Two wheels with parallel axes, 74.5 mm apart, throw table tennis balls of 40 to 40.6 mm that pass midway between them. You are designing the tyre, 40,000 a year.

The pinch should stay between 3 and 6 N over that range of balls. Less won't throw a ball at 7 m/s; more would stop the motors, which can pull only 0.5 N each at the tread from rest. The surface must grip smooth plastic and leave no marks.

The tyre is bonded to a PA6 hub, 16 mm across and 12 mm wide. Round the hub's middle runs a rib 1.2 mm high, 1.8 mm wide at its foot and 1.2 mm at its crown.

The wheel turns at up to 6,000 rpm in a housing 39.6 mm across and 15 mm wide, centred on it. Indoor use.

The difficulty is softness: 0.6 mm more ball must not add much force. Solid rubber of this thickness would be too stiff, so the tread bridges a ring of twelve 5 mm holes, centred at a radius of 13 mm. That leaves 2.5 mm of tread above the holes and about 1.7 mm between them.

The tyre is 36 mm across, which makes the gap 74.5 - 36 = 38.5 mm. A ball squeezes each tyre by 0.75 to 1.05 mm. I expect 1 mm of give under 5 N, so the pinch comes to 3.8 to 5.3 N. This has to be tested on moulded samples.

Natural rubber of 35 Shore A grips well and springs back quickly. It is compression moulded round the hub and vulcanised to it, with the hub's rib buried in the rubber.

The tread is hollow by 0.4 mm in radius from edge to middle, which helps to keep the ball centred. The edges reach 36.8 mm across, 1.4 mm clear of the housing.

The part in CadQuery (millimetres):

```python
"""Tyre."""

import cadquery as cq

WHEEL_D = 36
WHEEL_WIDTH = 12
TREAD_HOLLOW = 0.4
HUB_D = 16
HUB_RIB_HEIGHT = 1.2
CELL_D, CELL_R, CELL_COUNT = 5, 13, 12  # holes through the tyre, under its tread


def hub_seat():  # a rib keys the tyre
    r, half = HUB_D / 2, WHEEL_WIDTH / 2
    rim = [(r - 0.1, half), (r, 0.9), (r + HUB_RIB_HEIGHT, 0.6)]
    return rim + [(u, -v) for u, v in reversed(rim)]


# Natural rubber of 35 Shore A, vulcanised on its hub. The tread bridges a ring of holes and gives 1 mm under 5 N:
# balls of 40 to 40.6 are pinched with 3 to 6 N and drawn in by 0.4 to 0.9 N, which the two motors give from rest
r, half = WHEEL_D / 2, WHEEL_WIDTH / 2
tyre = (
    cq.Workplane("XZ")
    .polyline([(r + TREAD_HOLLOW, half), *hub_seat(), (r + TREAD_HOLLOW, -half)])
    .threePointArc((r, 0), (r + TREAD_HOLLOW, half))
    .close()
    .revolve(360, (0, 0, 0), (0, 1, 0))
)
cells = (
    cq.Workplane("XY")
    .polarArray(CELL_R, 0, 360, CELL_COUNT)
    .circle(CELL_D / 2)
    .extrude(WHEEL_WIDTH, both=True)
)

result = tyre.cut(cells)
```
